- Supports a soft polyethylene piston that presses sealant packs out of a tube of 51 mm bore.
- It sits on the M8 end of the push rod, square to it. Behind it is a flange nut, 17.9 mm across its flange; ahead of it is the piston, 50.4 mm across its heel. The piston's back is moulded to follow whatever shape the plate has.
- Peak thrust is 3,000 N, from the nut into the plate's middle and from there out over the piston.
- It must never touch the bore, and may take up to 8 mm of length.
- Sealant and damp get behind the piston.
- Yearly need: 50,000.

The load enters at the middle and leaves near the rim, so the plate bends like an umbrella. In a flat 2 mm disc, 1,500 N on each half at a lever of about 5.5 mm gives 8.2 N m. On the 34.6 × 2 mm left beside the hole that is about 355 MPa, the yield of S355.

A thicker disc would add weight. I keep 2 mm and dish the plate by 4.5 mm, which makes the section 6.5 mm deep. The bends have generous radii, so it can be blanked and then dished in a press without cracking.

The middle stays flat over about 15.7 mm for the nut, with an 8.4 mm hole for the M8 thread. At 43 mm across, the plate backs about 70% of the bore's area and stays 4 mm clear of the wall. Zinc plating deals with the damp.

CAD program (OpenSCAD, mm):

```openscad
// Backing plate.

$fn = 192;

BACKING_D = 43;  // without the piston it enters a 310 ml cartridge
BACKING_T = 2;
STACK_HOLE = 8.4;
DISH = 4.5;
DISH_RADII = [9.5, 15.5];
DISH_BEND = 5;

// The front face of the backing plate, or a face parallel to it, from the hole to the rim.
// A third value is the radius of the bend at that corner.
function dish(rise, rim) =
    let (
        inner = DISH_RADII[0],
        outer = DISH_RADII[1],
        shift = -rise * tan(atan(DISH / (outer - inner)) / 2)
    )
    [
        [STACK_HOLE / 2, rise],
        [inner + shift, rise, DISH_BEND - rise],
        [outer + shift, DISH + rise, DISH_BEND + BACKING_T + rise],
        [rim, DISH + rise]
    ];

function reversed(list) = [for (i = [len(list) - 1 : -1 : 0]) list[i]];
function xy(c) = [c[0], c[1]];
function unit(v) = v / norm(v);

// The arc of radius r that rounds corner p between its neighbours a and b.
function bend(a, p, b, r) =
    let (
        u = unit(a - p),
        v = unit(b - p),
        half = acos(u * v) / 2,
        middle = unit(u + v),
        along = unit(v - u),
        centre = p + middle * r / sin(half),
        turn = 180 - 2 * half,
        steps = ceil($fn * turn / 360)
    )
    [for (i = [0 : steps])
        let (t = turn * (i / steps - 0.5))
        centre + r * (sin(t) * along - cos(t) * middle)];

corners = concat(dish(-BACKING_T, BACKING_D / 2), reversed(dish(0, BACKING_D / 2)));

// the bends, rounded where a radius follows the corner
profile = [
    for (i = [0 : len(corners) - 1])
        each len(corners[i]) == 3
            ? bend(xy(corners[i - 1]), xy(corners[i]), xy(corners[i + 1]), corners[i][2])
            : [corners[i]]
];

module plate() {
    rotate_extrude()
        polygon(profile);
}

plate();
```
